A robot's battery pack sits in a sheet-metal pan, open side down, and mustn't rattle as the machine drives over ruts. The collar goes just inside the mouth of the pan and steadies the pack sideways.

From their common centre, the pan is 130 × 152 mm inside and 48 mm deep; the pack is 114 × 136 × 62 mm with 9 mm upright corners, and weighs 1.9 kg. A hatch below carries its weight, and other pads press on its top.

The grower pulls the pack straight down by a strap, so the collar should resist with no more than about 50 N, and stay in the pan. The bay can get damp. 150 a year.

The collar must hold the pack sideways yet let it slide out. Soft closed-cell sponge does that and takes up no water. It is cut from 20 mm sheet in one outline, with no tool to pay off at 150 a year, and glued into the pan.

Its outside fills the pan at 130 × 152 mm. The opening is 118 × 140 mm, 2 mm clear of the pack all round, because a full-length squeeze would grip too hard.

Only eight round ribs touch the pack, two on each side. Each has a 6 mm radius and is pressed in by 2 mm. The contact is about 9 × 20 mm, and at 20 kPa that is 3.6 N a rib. Even with a friction coefficient of 1, all eight resist the pull with less than 30 N.

CAD program (FreeCAD, mm):

```python
"""Battery collar. Only its eight ribs touch the pack, which a light pull draws out."""

import FreeCAD as App
import Part
from FreeCAD import Vector

THIN_SHEET = 2
PACK_SIZE = (114, 136, 62)
BOX_SIZE = (134, 156, 50)
COLLAR_HIGH = 20
COLLAR_RIB = (6, 2)


def rounded_block(length, width, height, radius):
    """A block centred on the Z axis, standing on XY, with rounded upright edges."""
    block = Part.makeBox(length, width, height, Vector(-length / 2, -width / 2, 0))
    upright = [e for e in block.Edges if e.BoundBox.ZLength > height / 2]
    return block.makeFillet(radius, upright)


(long, wide, _), (r, squeeze) = PACK_SIZE, COLLAR_RIB

rib_x = long / 2 + r - squeeze
rib_y = wide / 2 + r - squeeze
ribs = [
    Part.makeCylinder(r, COLLAR_HIGH, Vector(sx * x, sy * y, 0))
    for x, y in ((rib_x, 40), (32, rib_y))
    for sx in (-1, 1)
    for sy in (-1, 1)
]
opening = rounded_block(long + 4, wide + 4, COLLAR_HIGH, 8).cut(ribs)

collar = rounded_block(BOX_SIZE[0] - 2 * THIN_SHEET, BOX_SIZE[1] - 2 * THIN_SHEET, COLLAR_HIGH, 4)

result = collar.cut(opening)
Part.show(result)
```
